A battery pack stands on the base plate of a mobile robot and must not shift when the robot brakes or turns. Technicians lift it out from above.

Datum: the middle of the pack's footprint, on the plate.
- Pack: 68 mm wide, 168 mm long, 70 mm high, 1.3 kg, all edges rounded to 3 mm, in a soft sleeve that sharp edges would cut.
- Plate: two M4 threads, 48 mm to either side of the datum across the pack's width.
- A strap, 24 mm wide, runs over the pack's middle and down both long sides. Its feet share the two screws, and it holds the pack down.
- Braking at 4 m/s² pushes the pack with about 5 N along its width.
- The robot's yearly number is 2,500, with one pack each.

The strap holds the pack down, so this piece only has to locate it sideways. With 5 N to resist, 2 mm 5052 aluminium is ample. It bends well and needs no coating here. Laser cutting and bending give it in one piece.

Lips that reach 26 mm above the plate stand round the pack with 0.5 mm of play on each side: one at each end, 48 mm wide, and two on each long side, 36 mm long. The side lips leave the middle free, where the strap comes down. At that height they guide the pack in from above and leave most of it free to grip.

The bends have an inside radius of 2 mm, less than the pack's 3 mm edges, so the pack sits flat on the floor. Two wings reach out to the screws, with 4.5 mm holes. The strap's feet lie on them, and the same two screws clamp both pieces. The bent piece is tumbled to take off sharp edges.

CAD program (build123d, mm):

```python
"""Battery cradle."""

import math
from build123d import *

SHEET = 2
CLEAR = {3: 3.4, 4: 4.5, 5: 5.5}
BATTERY = (68, 168, 70)
STRAP_W = 24
STRAP_PITCH = 96
Z = Vector(0, 0, 1)
SIDES = (-1, 1)


def bent(points, t, along, span):
    """A strip bent at a radius of one thickness. Its middle line is (x, z) if it runs along "y", and (y, z) along "x"."""
    plane, amount = (Plane.XZ.offset(-span[0]), span[0] - span[1]) if along == "y" else (Plane.YZ.offset(span[0]), span[1] - span[0])
    points = [Vector(p) for p in points]
    normals = [Z.cross(b - a).normalized() * t / 2 for a, b in zip(points, points[1:])]
    mitres = [normals[0], *(a + b for a, b in zip(normals, normals[1:])), normals[-1]]
    turns = [math.copysign(t / 2, a.cross(b).Z) for a, b in zip(normals, normals[1:])]
    with BuildPart() as strip:
        with BuildSketch(plane):
            with BuildLine():
                for s in SIDES:
                    FilletPolyline(*[p + m * s for p, m in zip(points, mitres)], radius=[1.5 * t - s * turn for turn in turns])
                for end in (0, -1):
                    Line(points[end] - mitres[end], points[end] + mitres[end])
            make_face()
        extrude(amount=amount)
    return strip.part


def channel(side, web, tips):
    return [(-side, tips), (-side, web), (side, web), (side, tips)]


t, (w, l, _) = SHEET, BATTERY
side, end = w / 2 + 0.5 + t / 2, l / 2 + 0.5 + t / 2
with BuildPart() as cradle:
    add(bent(channel(end, t / 2, 26), t, "x", (-24, 24)))
    for s in SIDES:
        add(bent(channel(side, t / 2, 26), t, "y", (s * 34, s * 70)))
    with BuildSketch():
        right = [(24, -30), (STRAP_PITCH / 2 + 7, -STRAP_W / 2), (STRAP_PITCH / 2 + 7, STRAP_W / 2), (24, 30)]
        Polygon(*right, *[(-x, y) for x, y in reversed(right)], align=None)
        fillet(vertices().filter_by(lambda v: abs(v.X) > STRAP_PITCH / 2), 3)
        with GridLocations(STRAP_PITCH, 0, 2, 1):
            Circle(CLEAR[4] / 2, mode=Mode.SUBTRACT)
    extrude(amount=t)

result = cradle.part
```
